- Fixes a soft lithium pouch under a toy drone's circuit board and keeps it down on the floor of its bay.
- Datum: the board's underside. The pouch's film-covered top lies 0.6 mm below it, flat over 15 × 14 mm.
- The pouch weighs 2.8 g. A crash can throw it toward the board with up to 9 N; the other way, the bay's floor takes the load.
- The pouch swells a little with age and must not be crushed against the board.
- Warm while charging: up to 45 °C.
- Fitted by hand to the pouch, then pressed onto the board.
- 200,000 a year.

The pad has to stick on both faces and also act as a spring, which double-sided foam tape does in one piece. It is 0.9 mm thick, so the 0.6 mm gap squeezes it by a third. That keeps the pouch on its floor despite small differences in height, and the foam can still give way when the pouch swells.

At 9 × 8 mm it sticks over 72 mm². The 9 N of a crash then presses on the foam with 9 / 72 = 0.13 MPa; whether it still keeps the pouch off the board must be drop tested. The pad stays well inside the pouch's flat top, so placing it by hand needs no jig. Rounded corners of 0.6 mm resist peeling. A steel-rule die cuts it from the roll.

The model, in build123d:

```python
"""Cell pad. Double-sided foam tape: it holds the cell to the board and beds it on the bay's floor.

Drawn unsqueezed; z = 0 is its face on the pouch's film, 0.6 below the board's underside.
"""

from build123d import *

CELL_ROUND = 0.6
FOAM_W, FOAM_L, FOAM_T = 9, 8, 0.9  # the board squeezes it by a third; it gives way as the pouch swells
width = FOAM_W
length = FOAM_L
thickness = FOAM_T

with BuildPart() as sheet:
    with BuildSketch():
        RectangleRounded(width, length, CELL_ROUND)
    extrude(amount=thickness)

result = sheet.part
```
